This part joins a motor's magnet ring to its shaft and carries the propeller. Heights are from the motor's foot, z = 0.
- Shaft: 20.05 mm, pressed in from above; its 26 mm head bears down at z = 60.5. The upper bearing's inner ring ends at z = 45.
- Magnet ring: bore 144, outside 148, top at z = 49. The magnets in it end at z = 42. Three 3 mm pins enter radially at z = 46.2.
- Propeller: flat seat at z = 63.5, four M6 screws on a 40 mm circle, reaching 12 mm in.
- A cover lies on the rim from z = 59, with five M3 screws at radius 66.
- Below: fixed coils up to z = 46 and radius 67, and a fixed tube of 50 mm up to z = 47.5, its mouth 36 mm wide round the bearing's inner ring.
- Loads: 31 N m, 520 N of lift, 2,450 rpm.
- It should draw cooling air up through the motor. Open to spray.
- 8,000 a year.

Torque has to cross from rim to hub while air passes the same way, so the floor is open. Five flat spokes, 2.5 mm thick and 17 to 13 mm wide, do the carrying. Each takes 31 / 5 / 0.0685 = 90 N at the rim, about 30 MPa as a cantilever. Their underside at z = 48.5 clears both tube and coils.

Fifteen radial vanes stand above, 2.8 mm thick at their base, and throw the air out between fifteen posts at the rim. The openings are 8 mm high.

Such a shape suits die casting in A380. The shaft's bore and the ring's 143.96 mm spigot are then cut in one set-up, because their run-out eats into the motor's air gap.

Lift goes from the M6 threads straight to the shaft's head through a solid hub. Pockets between the screws keep that hub from being one thick lump, and leave 4 mm under the propeller's seat.

CAD program (CadQuery, mm):

```python
"""Rotor cap."""

import math
import cadquery as cq

STOCK = 0.5  # left on cast faces that are machined
LEAD = 0.5  # lead-in chamfers
MOTOR_D, MOTOR_H = 148, 63.5
GLUE = 0.04
RING_BORE = 144
RING_Z = (11.5, 49)
SPIGOT_Z, CAP_BORE_R, CAP_BORE_DRAFT = 43, 68.5, 0.45
CAP_SPOKES, CAP_SPOKE_W, CAP_SPOKE_T, CAP_SKIRT_R = 5, (17, 13), 2.5, (23.5, 31)  # they carry the torque
VENTS, VENT_Z, VENT_PHASE, POST_W, VANE_T = 15, (51, 59), 2, 10, 2.8
RING_PIN_Z, RING_PIN_D = 46.2, 3
RING_PIN_ANGLES = [VENT_PHASE + 72 + 120 * k for k in range(3)]
COVER_SCREW_R = 66
COVER_SCREWS = 5
CAP_HUB_D, PROP_PCD = 53, 40  # propeller seat: four M6 on a 40 circle
SHAFT_D = 20
HEAD_D = 26
HEAD_Z = (60.5, 66.5)
BEARING_W = 12
BEARING_Z = (3, 33)
BEARING_TOP = BEARING_Z[1] + BEARING_W


def tan(degrees):
    return math.tan(math.radians(degrees))


def polar(r, degrees):
    return r * math.cos(math.radians(degrees)), r * math.sin(math.radians(degrees))


def above(z):
    return cq.Workplane("XY", origin=(0, 0, z))


def turned(*profile):
    """A solid of revolution about z from (radius, z) corners."""
    return cq.Workplane("XZ").polyline(profile).close().revolve(360, (0, 0, 0), (0, 1, 0))


def drafted(sketch, z, height, angle):
    """A sketch raised from z, its walls leaning in by the angle."""
    return above(z).placeSketch(sketch).extrude(height, taper=angle)


def hanging(sketch, z, depth, angle):
    """The same from z downward."""
    return drafted(sketch, -z, depth, angle).mirror("XY")


def around(part, sector, angles):
    """Copies of a part about z, each trimmed to its own sector."""
    wedge = above(0).polyline([(0, 0), polar(100, -sector / 2), polar(100, sector / 2)]).close().extrude(100)
    part = part.intersect(wedge)
    copies = [part.rotate((0, 0, 0), (0, 0, 1), a) for a in angles]
    whole = copies[0]
    for copy in copies[1:]:
        whole = whole.union(copy)
    return whole


PROP_SCREWS = [polar(PROP_PCD / 2, 45 + 90 * k) for k in range(4)]
COVER_HOLES = [polar(COVER_SCREW_R, VENT_PHASE + 360 / COVER_SCREWS * k) for k in range(COVER_SCREWS)]


def vane(boss):
    """One vane with its share of the hub and its post, open at the shaft."""
    rim = MOTOR_D / 2 + STOCK
    sketch = (
        cq.Sketch()
        .circle(CAP_HUB_D / 2)
        .push([(-25, 0)])
        .rect(60, 70, mode="s")
        .push([(49, 0)])
        .rect(48, VANE_T)
        .push([(rim - 1.7, 0)])
        .rect(3.4, POST_W)
    )
    if boss:
        sketch = sketch.push([(COVER_SCREW_R, 0)]).circle(3.6)
    sketch = sketch.reset().clean().vertices().fillet(0.8).reset()
    return drafted(sketch, VENT_Z[0], VENT_Z[1] - VENT_Z[0], 2.5)


def rotor_cap_casting():
    floor, top = VENT_Z
    seat, rim = RING_BORE / 2 + STOCK, MOTOR_D / 2 + STOCK

    # the vanes pump air out between the posts
    pitch = 360 / VENTS
    plain = [VENT_PHASE + pitch * k for k in range(VENTS) if k % 3]
    bossed = [VENT_PHASE + pitch * k for k in range(0, VENTS, 3)]
    fan = around(vane(False), pitch, plain).union(around(vane(True), pitch, bossed))

    # under the propeller's seat, between its screws
    pocket = (
        cq.Sketch()
        .circle(CAP_HUB_D / 2 - 3)
        .circle(14, mode="s")
        .push(PROP_SCREWS)
        .circle(6.4, mode="s")
        .reset()
        .polygon([(0, 0), (-30, 30), (-30, -30), (0, 0)], mode="i")
        .clean()
        .vertices()
        .fillet(1.5)
        .reset()
    )

    # flat under every third vane, from the hub to the rim
    (inner, outer), tip = CAP_SPOKE_W, CAP_BORE_R + 1.5
    skirt = CAP_SKIRT_R[0]
    spoke = (
        cq.Sketch()
        .circle(CAP_SKIRT_R[1])
        .push([(-25, 0)])
        .rect(60, 70, mode="s")
        .reset()
        .polygon([(skirt, -inner / 2), (tip, -outer / 2), (tip, outer / 2), (skirt, inner / 2), (skirt, -inner / 2)])
        .clean()
        .vertices(cq.selectors.BoxSelector((28, -10, -1), (32, 10, 1)))
        .fillet(5)
        .reset()
    )
    spokes = [VENT_PHASE + pitch + 360 / CAP_SPOKES * k for k in range(CAP_SPOKES)]
    spider = around(hanging(spoke, floor, CAP_SPOKE_T, 4), 360 / CAP_SPOKES, spokes).cut(
        turned((0, floor), (skirt, floor), (skirt + CAP_SPOKE_T * tan(4), floor - CAP_SPOKE_T), (0, floor - CAP_SPOKE_T))
    )

    cap = (
        turned((CAP_BORE_R + CAP_BORE_DRAFT, SPIGOT_Z), (seat - 0.1, SPIGOT_Z), (seat + 0.1, RING_Z[1] - STOCK),
               (rim, RING_Z[1] - STOCK), (rim + 0.2, floor), (CAP_BORE_R, floor))
        .union(spider)
        .union(fan)
        .union(turned((0, top), (CAP_HUB_D / 2 - 0.8, top), (CAP_HUB_D / 2 - 1, MOTOR_H + STOCK), (0, MOTOR_H + STOCK)))
    )
    pocket_core = drafted(pocket, floor, 8.5, 3.5)
    for k in range(4):
        cap = cap.cut(pocket_core.rotate((0, 0, 0), (0, 0, 1), 90 * k))
    screw_core = turned((0, floor), (1.95, floor), (2.35, MOTOR_H + STOCK), (0, MOTOR_H + STOCK))
    for x, y in PROP_SCREWS:
        cap = cap.cut(screw_core.translate((x, y, 0)))
    cap = cap.union(turned((0, BEARING_TOP - STOCK), (13.1, BEARING_TOP - STOCK), (13.4, floor), (0, floor)))
    core = SHAFT_D / 2 - 0.3
    return cap.cut(
        turned((0, BEARING_TOP - STOCK), (core - 0.05, BEARING_TOP - STOCK), (core - 0.5, floor), (core, HEAD_Z[0] + STOCK),
               (HEAD_D / 2 - 0.5, HEAD_Z[0] + STOCK), (HEAD_D / 2 - 0.2, MOTOR_H + STOCK), (0, MOTOR_H + STOCK))
    )


seat = (RING_BORE - GLUE) / 2
cap = (
    rotor_cap_casting()
    .intersect(
        turned((0, BEARING_TOP), (20, BEARING_TOP), (20, SPIGOT_Z), (seat - LEAD, SPIGOT_Z), (seat, SPIGOT_Z + LEAD),
               (seat, RING_Z[1]), (MOTOR_D / 2, RING_Z[1]), (MOTOR_D / 2, MOTOR_H), (0, MOTOR_H))
    )
    .cut(
        turned((0, BEARING_TOP), (SHAFT_D / 2, BEARING_TOP), (SHAFT_D / 2, HEAD_Z[0] - LEAD), (SHAFT_D / 2 + LEAD, HEAD_Z[0]),
               (HEAD_D / 2 + 0.2, HEAD_Z[0]), (HEAD_D / 2 + 0.2, MOTOR_H), (0, MOTOR_H))
    )
    .cut(above(VENT_Z[0]).pushPoints(PROP_SCREWS).circle(3).extrude(MOTOR_H - VENT_Z[0]))
    .cut(above(VENT_Z[0]).pushPoints(COVER_HOLES).circle(1.5).extrude(VENT_Z[1] - VENT_Z[0]))
)
pin = cq.Workplane("YZ", origin=(MOTOR_D / 2, 0, RING_PIN_Z)).circle(RING_PIN_D / 2).extrude(-8)
for a in RING_PIN_ANGLES:
    cap = cap.cut(pin.rotate((0, 0, 0), (0, 0, 1), a))

result = cap
```
